Seven loaded reel carriers, about 90 kg in all, stack on a Ø139.7 mm tube to some 1.2 m above the floor. The part wanted is the tube's base, welded under it 55 mm above the floor. It rests on three bought levellers with M16 stems and Ø100 pads; each pad has a hole for a floor anchor 34 mm from the stem, which must be drilled and tightened from above. A robot or a passer-by may push the top of the stack with 150 N. The tube is capped above by a plate with a Ø30 mm hole, and is powder coated after welding. Two bases go into each cell, so 800 a year.

A flat disc does the whole job: S235, Ø560 by 9.53 mm, laser cut. The three Ø17 holes lie on a 262 mm radius. With the pads turned outward, the anchors come at 296 mm, outside the 280 mm rim, so a drill reaches them from above.

The push makes 150 N × 1.2 m = 180 N m. On three feet that adds about 460 N to one, on top of some 300 N of weight. At the tube's edge, 192 mm from the stem, 760 N gives 146 N m. The disc is 542 mm wide there; if only half of that width works, the stress is about 36 MPa. The thickness serves stiffness, as a tall stack magnifies any tilt.

A Ø30 hole in the middle opens the tube at its lower end too, so that washing liquid drains out before the coating is baked.

The part in build123d (millimetres):

```python
"""Stand foot."""

from functools import cache
from build123d import *

STAND_DISC = 560
STAND_THICK = 9.53
RACK_FEET_R = 262
RACK_FEET = (30, 150, 270)
STAND_VENT = 30
FOOT_BOSS = (17, 44)
CUT = Mode.SUBTRACT


@cache
def make_stand_foot():
    """A rack's base, on three levellers whose anchors lie outside its rim"""
    with BuildPart() as foot:
        with BuildSketch():
            Circle(STAND_DISC / 2)
            Circle(STAND_VENT / 2, mode=CUT)
            with PolarLocations(RACK_FEET_R, len(RACK_FEET), RACK_FEET[0]):
                Circle(FOOT_BOSS[0] / 2, mode=CUT)
        extrude(amount=STAND_THICK)
    return foot.part


result = make_stand_foot()
```
